The plastic cover over a robot wrist's belt drive has a large flat face that can drum, and this pad is stuck inside it to quieten it. Heights count from the cover's joint face: the inside of the flat is at 30.5 mm, the top edge of the belt at 26.7 mm, or 27.2 mm when it runs up against the pulley rims, and the rims of the two pulleys, 42.7 mm across and 102.5 mm apart, stand up to 28.2 mm. The flat is about 58 mm wide at its narrow end, nothing may touch the moving parts, and 1,500 pads are used a year.

The pad only has to add soft, damping material to a flat panel, so it is plain foam cut on a steel-rule die and glued in place.

The drive below sets its size. With the belt up against the rims, there are 30.5 − 27.2 = 3.3 mm between cover and belt, so a 3 mm pad would be only 0.3 mm clear. Foam sheet can be that much too thick, and the glue adds to it, so such a pad might rub on the belt. The pad is therefore 2 mm thick, which leaves 1.3 mm. Over the pulley rims the gap is only 2.3 mm, which would again leave just 0.3 mm, so the pad must lie between them. The rims leave 102.5 − 42.7 = 59.8 mm, and a length of 54 mm keeps about 3 mm from each.

Across the belt it is 50 mm wide, which stays on the flat with some 4 mm to spare at each edge for placing by hand. Corners of 8 mm radius are less likely to peel than square ones.

The model, in CadQuery:

```python
"""Wrist cover pad. z = 0 is its face toward the belt, not the cover's joint face; its top is glued to the cover, and y runs along the belt."""

import cadquery as cq

result = cq.Workplane("XY").rect(50, 54).extrude(2).edges("|Z").fillet(8)
```
